This is the small half of a two-part gear that spins on a fixed pin in a servo. Datum: lower face of its wheel, on the pin's axis.
- Pin: hardened, 2.5 mm m6.
- The carrying wheel is 1.0 mm thick, from z = 0. Its hole is made to suit this piece and must not slip.
- Driven wheel: 48 teeth, module 0.3, 20°, shift -0.6, at 9.0 mm centres, z = 1.3 to 2.8. It turns at a quarter of the pinion's speed.
- Another gear on the same pin starts at z = 3.1. The pair shares 0.2 mm of end float.
- A wheel of 17.1 mm tip diameter turns 10.75 mm away, from z = 3.1 up.
- 0.06 N·m at stall, about 3,500 rpm free, greased.
- Bores this small cannot be ground after hardening.
- 5,000 a year.

Twelve teeth give the 4:1 step. The shift of +0.6 matches the wheel and lifts the root circle to 3.21 mm, which leaves at least 0.32 mm of steel round the bore.

The lowest 1.0 mm of the teeth is turned down to 3.9 mm. This toothed spigot is pressed into the wheel, up to a shoulder that sets the depth, and the wheel drives it by the flanks.

Pressing squeezes so thin a wall inward. The bore is 2.53 mm for running, but 2.57 mm under the spigot and 0.3 mm beyond it, so the pinion still spins after the press.

The piece is 3.05 mm long. When it floats up, its tips would overlap the large wheel's by 0.05 mm in radius, so the upper end has a 0.5 mm chamfer.

It is turned from 16MnCr5, reamed in two steps, hobbed and case-hardened. The 0.03 mm of play allows for a bore that cannot be ground.

The part in CadQuery (millimetres):

```python
"""First pinion."""

import math
import cadquery as cq


class Gear:
    def __init__(self, module, teeth, shift, tip_d, pressure, backlash):
        self.module = module
        self.teeth = teeth
        self.shift = shift
        self.tip_d = tip_d
        self.pressure = pressure
        self.backlash = backlash


def stage(module, pinion, wheel, shift, backlash):
    """A pinion with slightly topped teeth, and its wheel."""
    return (Gear(module, pinion, shift, module * (pinion + 1.8 + 2 * shift), 20, backlash / 2),
            Gear(module, wheel, -shift, module * (wheel + 2 - 2 * shift), 20, backlash / 2))


def root_d(gear):
    return gear.module * (gear.teeth - 2.5 + 2 * gear.shift)


PINION_1, _ = stage(0.3, 12, 48, 0.6, 0.025)
MIDDLE_PIN_D = 2.5
PIN_PLAY = 0.03
EASE_1 = 0.04
EASE_RUN = 0.3
WHEEL_1_H = 1
PINION_1_H = 3.05
SPIGOT_1_D = 3.9
PINION_1_CHAMFER = 0.5  # keeps its tips clear of the large wheel's when the pinion floats up its pin


def polar(r, degrees):
    return r * math.cos(math.radians(degrees)), r * math.sin(math.radians(degrees))


def half_tooth(gear, r):
    """Half the angle, in degrees, that an involute tooth fills at radius r."""
    pressure = math.radians(gear.pressure)
    pitch_r = gear.module * gear.teeth / 2
    thick = gear.module * (math.pi / 2 + 2 * gear.shift * math.tan(pressure)) - gear.backlash
    roll = math.acos(min(pitch_r * math.cos(pressure) / r, 1))
    return math.degrees(thick / 2 / pitch_r + math.tan(pressure) - pressure - math.tan(roll) + roll)


def teeth_outline(gear):
    """Involute teeth, the first on +x."""
    tip, root, pitch = gear.tip_d / 2, root_d(gear) / 2, 360 / gear.teeth
    start = max(root, gear.module * gear.teeth / 2 * math.cos(math.radians(gear.pressure)))
    middle = 0.55 * start + 0.45 * tip
    foot, waist, crest = [half_tooth(gear, r) for r in (start, middle, tip)]
    outline = cq.Workplane("XY").moveTo(*polar(start, -foot))
    for k in range(gear.teeth):
        a = k * pitch
        outline = (
            outline
            .threePointArc(polar(middle, a - waist), polar(tip, a - crest))
            .threePointArc(polar(tip, a), polar(tip, a + crest))
            .threePointArc(polar(middle, a + waist), polar(start, a + foot))
            .threePointArc(polar(root, a + pitch / 2), polar(start, a + pitch - foot))
        )
    return outline.close()


gear = PINION_1
height = PINION_1_H
pin_d = MIDDLE_PIN_D
ease = EASE_1
spigot_d = SPIGOT_1_D
top_chamfer = PINION_1_CHAMFER

around_spigot = cq.Workplane("XY").circle(gear.tip_d).circle(spigot_d / 2).extrude(WHEEL_1_H)
bore = cq.Workplane("XY").circle((pin_d + PIN_PLAY) / 2).extrude(height)
eased_bore = cq.Workplane("XY").circle((pin_d + PIN_PLAY + ease) / 2).extrude(WHEEL_1_H + EASE_RUN)

inner, outer = gear.tip_d / 2 - top_chamfer, gear.tip_d / 2 + top_chamfer
above_chamfer = (
    cq.Workplane("XZ")
    .polyline([(inner, height), (outer, height - 2 * top_chamfer), (outer, height)])
    .close()
    .revolve(360, (0, 0, 0), (0, 1, 0))
)

result = (
    teeth_outline(gear)
    .extrude(height)
    .cut(around_spigot)
    .cut(bore)
    .cut(eased_bore)
    .cut(above_chamfer)
)
```
